- Backbone of a robot's right hand: it links the wrist to four fingers and the thumb's servo.
- Datum: wrist pivot, x to the fingers, z out of the palm, thumb at −y.
- Wrist flange: face at x = 38, four M4 at y = ±8.5 and ±17, z = 0. A Ø4.5 cable passes at its centre.
- Finger pivots (x, y, splay): (124, −33, −5°), (130, −11, −1°), (126, 11, 1°), (122, 32, 4°). Each knuckle has a flat top at z = 4 with two M3 threads, 19.25 behind the pivot and 4 to either side, and starts 14.5 behind it.
- Thumb servo, on the palm's side: M3 threads at (50, −1) and (50, −11). Its lead goes round the plate's edge at x = 47, y = 29.5; that of the drive inside the thumb passes at (66, 0).
- Back of the hand: M2.5 standoffs at (57, 0), (87, 0), (92, ±20.2).
- Palm cover: M3 at (64, 20) and (103, 0). Wrist cuff: small screws at y = ±26, z = −2.
- Load: 30 kg at x = 100, along z.
- Ten a year.

The load bends this piece most just in front of the wrist. At x = 50 it makes 294 N × 0.05 m = 14.7 N m. A plate 4 mm thick and 54 wide, less the two servo screws' countersinks, has a section modulus of about 108 mm³, so the stress is 136 MPa. 7075-T6 carries that with ample margin and lets the hand stay thin.

Plate and wrist wall are milled from one thick plate. A separate wall would need a joint exactly where the moment is greatest. The wall is 6 mm thick and 58 wide, from z = −9 to 8, and takes the four M4 screws and the cuff's screws.

The plate lies from z = 4 to 8, straight on the knuckles' tops. Its front edge steps from finger to finger, following each knuckle's front and splay. Knuckles are screwed on from the palm's side and the servo from the back, all countersunk, so that the cover lies close and the servo's screws clear the heads and the key of the wrist's M4 screws. Two Ø6.5 holes pass the cables and take bushes. A whole flange on the wall's bush, Ø8.5, would foul the plate's underside by 0.25 mm. So a flat, 0.5 mm deep, is cut on it with a knife before the bush is pressed in from the fingers' side, flat toward the plate; that leaves 0.25 mm of air. The bush is nylon, and trimming it spares the plate a notch where the moment is greatest.

The model, in CadQuery:

```python
"""Right palm frame."""

import cadquery as cq

CLEAR = {3: 3.4, 4: 4.5}
HEAD = 2 * 1.12 * 3  # countersink of an M3 screw

FLANGE_Z = (31, 38)
FLANGE_HALF = (9, 21.5)
HAND_SCREW_Y = (-17, -8.5, 8.5, 17)
HAND_WAY = 6.5  # bushed, for the arm's cable

KNUCKLE_X = (-24, -14.5)
KNUCKLE_TOP = 9
KNUCKLE_SCREWS = [(sum(KNUCKLE_X) / 2, y) for y in (4, -4)]
FINGER_PITCH, FINGER_PLANE = 22, -5
FINGERS = {  # pivot, splay
    "index": (124, 1.5 * FINGER_PITCH, 5),
    "middle": (130, 0.5 * FINGER_PITCH, 1),
    "ring": (126, -0.5 * FINGER_PITCH, -1),
    "little": (122, -32, -4),
}
PALM_PLATE, PALM_WALL = (FINGER_PLANE + KNUCKLE_TOP, 8), (FLANGE_Z[1], FLANGE_Z[1] + 6)
CUFF_SPOTS = (26, -26)
PALM_SPOTS = [(64, -20), (103, 0)]
BACK_SPOTS = [(92, 20.2), (92, -20.2)]
HAND_BOARD_SPOTS = [(57, 0), (87, 0)]
SWING_Y = 6
SWING_SPOTS = [(50, 5), (50, -5)]
THUMB_LEAD = (66, 0)


def at_finger(name, x, y):
    """A point given from a finger's pivot, in the palm's plan."""
    pivot_x, pivot_y, splay = FINGERS[name]
    base = cq.Location((pivot_x, pivot_y, 0), (0, 0, 1), splay)
    return (base * cq.Location((x, y, 0))).toTuple()[0][:2]


def knuckle_line(reach):
    """The palm's front edge, so far before the fingers' pivots, from the little finger's side to the thumb's."""
    return [at_finger(name, -reach, y) for name in reversed(FINGERS) for y in (-8.5, 8.5)]


def palm_frame():
    """The left hand's frame."""
    rear = [(90, 37), (62, 27), (PALM_WALL[0], 27)]
    outline = [*knuckle_line(-KNUCKLE_X[1]), *rear, *[(x, -y) for x, y in reversed(rear)]]
    plate = (
        cq.Workplane("XY", origin=(0, 0, PALM_PLATE[0]))
        .polyline(outline)
        .close()
        .extrude(PALM_PLATE[1] - PALM_PLATE[0])
    )
    wall = cq.Workplane("XY", origin=(PALM_WALL[0], 0, -FLANGE_HALF[0])).box(
        PALM_WALL[1] - PALM_WALL[0], 58, PALM_PLATE[1] + FLANGE_HALF[0], centered=(False, True, False)
    )

    top = cq.Workplane("XY", origin=(0, 0, PALM_PLATE[1]))
    underside = cq.Workplane("YX", origin=(0, 0, PALM_PLATE[0]))
    back = cq.Workplane("YZ", origin=(PALM_WALL[0], 0, 0))
    return (
        plate.union(wall)
        .copyWorkplane(top)
        .pushPoints([at_finger(name, x, y) for name in FINGERS for x, y in KNUCKLE_SCREWS])
        .cskHole(CLEAR[3], HEAD, 90)
        .copyWorkplane(underside)
        .pushPoints([(SWING_Y + y, x) for x, y in SWING_SPOTS])
        .cskHole(CLEAR[3], HEAD, 90)
        .copyWorkplane(top)
        .pushPoints(PALM_SPOTS)
        .hole(3)
        .copyWorkplane(top)
        .pushPoints([*HAND_BOARD_SPOTS, *BACK_SPOTS])
        .hole(2.5)
        .copyWorkplane(top)
        .pushPoints([THUMB_LEAD])
        .hole(HAND_WAY)
        .copyWorkplane(back)
        .pushPoints([(y, 0) for y in HAND_SCREW_Y])
        .circle(CLEAR[4] / 2)
        .cutThruAll()
        .copyWorkplane(back)
        .circle(HAND_WAY / 2)  # its bush's flange has a 0.5 flat toward the plate
        .cutThruAll()
        .copyWorkplane(back)
        .pushPoints([(y, -2) for y in CUFF_SPOTS])
        .circle(2.4 / 2)
        .cutThruAll()
    )


result = palm_frame().mirror("XZ")
```
